- Carries the eye for a tag line that steadies a submersible while it hangs from the ship.
- Datum: outer face of a 6 mm steel frame flange, backed by an 8 mm web on the same centre.
- A plastic fairing covers the flange out to 6, with a 52 mm hole here.
- The eye is a bought eye bolt, DIN 580 M16: thread 27 long, collar 35 across. Its eye has to stand outside the fairing, with its centre 32.5 from its seat.
- The line pulls with up to 3 kN, outward or square to the bolt.
- Needed: one each side, 2 a year. Painted steel all round, in sea water.

A piece of round S355 bar, sawn, drilled and tapped, welds straight to the flange. It needs no other shape.

The 27 mm thread sets the length. At 30 the bolt has 3 to spare before it meets the flange, and the seat stands 24 outside the fairing. The diameter is 40: enough for the 35 collar, with 6 clear all round in the fairing's hole, so the boss never loads the plastic.

A sideways pull is the worst case. It acts 62.5 from the flange: 3 kN × 62.5 mm = 188 N m. The bar, less its 16 mm hole, has 6,120 mm³, so it sees 31 MPa. The web behind the centre takes an outward or upright pull; a fore-and-aft one also bends the thin flange, and that has to be tested.

CAD program (CadQuery, mm):

```python
"""Eye boss."""

import cadquery as cq

FRAME_BOSS_D = 40
EYE_BOSS_T = 30

result = (
    cq.Workplane("XY")
    .circle(FRAME_BOSS_D / 2)
    .circle(16 / 2)
    .extrude(EYE_BOSS_T)
)
```
